This arm carries one rotor of a 6 kg quadcopter, and a small receiver pod on its top. Measured outward from its hub end, it slides over a 34.6 x 46.6 mm spigot that is 50 mm long and is locked by an M4 thumb screw from above at 37 mm; a connector carrier inside takes a 2.2 mm screw from above at 66 mm; the pod sits at 146 mm with M3 screws 15 mm to either side and a cable grommet made for a 14 mm hole between them; and at 226 mm the motor's tip joins on through a bonded sleeve, also 34.6 x 46.6 mm, that reaches 18 mm in. The two-bladed rotor pulls up with 30 N at 311 mm, where about 0.35 kg is carried, and turns at up to 59 times a second; 200 arms a year work outdoors.

Stiffness matters more here than strength, because the arm must not resonate with its rotor. A drawn 6061 box tube of 36 x 48 mm with a 0.6 mm wall leaves 0.1 mm all round on spigot and sleeve.

Just beyond the spigot the moment is 30 N x 261 mm = 7.8 N m, which gives only about 6 MPa. At the motor the tube's stiffness is about 220 N/mm up and down, but only 140 N/mm sideways. With 0.35 kg that makes roughly 125 Hz and 100 Hz, less on the plug-in joint. The rotor's 59 turns a second stay below both, but its two blades pass at up to 118 Hz, and meet the sideways bending at about 50 turns a second and, if the joint gives a little, the up-and-down bending near full speed. So the arm as drawn is not clear of its rotor, and needs a test that runs slowly up to full speed before a batch is made. If it shakes, the wall must grow outward to 1.2 mm, a tube of 37.2 x 49.2 mm, which by the same sum gives about 145 Hz sideways. Spigot, carrier and sleeve then still fit, the grommet needs a groove for 1.2 mm, and the test is run again, as the joint takes its share here too.

The tube is sawn square to 226 mm, drilled in a jig and painted. All five holes are in the top wall: 4.2 mm for the thumb screw, 2.5 mm for the carrier's screw, 14 mm for the grommet and two of 5 mm for the pod. A 0.6 mm wall holds hardly more than one turn of an M3 thread, so those two take blind rivet nuts.

The model, in CadQuery:

```python
"""Pod arm."""

import cadquery as cq


def pair(x, y):
    return [(x, y), (-x, -y)]


def shifted(points, by):
    return [(x + by[0], y + by[1]) for x, y in points]


M4_FREE = 4.2
ST22_FREE = 2.5
RIVET_D = 5
SEAM_R = 350
ARM_W, ARM_H, ARM_R = 36, 48, 5
ARM_WALL = 0.6
WAY_D = 14
UPPER_END = 124
NOSE_END = 53
LOCK_X = 37
MATE_L = 9
BULKHEAD_X = NOSE_END + MATE_L
BULKHEAD_SCREW = [(BULKHEAD_X + 4, 0)]
POD_X = 270
POD_FEET = pair(15, 0)


def arm_section(inset, length):
    return (
        cq.Workplane("YZ")
        .rect(ARM_W - 2 * inset, ARM_H - 2 * inset)
        .extrude(length)
        .edges("|X")
        .fillet(ARM_R - inset)
    )


def box_tube(length):
    return arm_section(0, length).cut(arm_section(ARM_WALL, length))


UPPER_ARM_L = SEAM_R - UPPER_END
POD_AT = (POD_X - UPPER_END, 0)
LOCK_AT = [(LOCK_X, 0)]
SPIGOT_HOLES = [(M4_FREE, LOCK_AT)]
FRONT_ARM_HOLES = SPIGOT_HOLES + [(ST22_FREE, BULKHEAD_SCREW)]
POD_ARM_HOLES = FRONT_ARM_HOLES + [(WAY_D, [POD_AT]), (RIVET_D, shifted(POD_FEET, POD_AT))]


def wall_holes(piece, holes):
    for d, places in holes:
        piece = piece.cut(
            cq.Workplane("XY", origin=(0, 0, ARM_H / 2 - ARM_R))
            .pushPoints(places)
            .circle(d / 2)
            .extrude(ARM_R)
        )
    return piece


result = wall_holes(box_tube(UPPER_ARM_L), POD_ARM_HOLES)
```
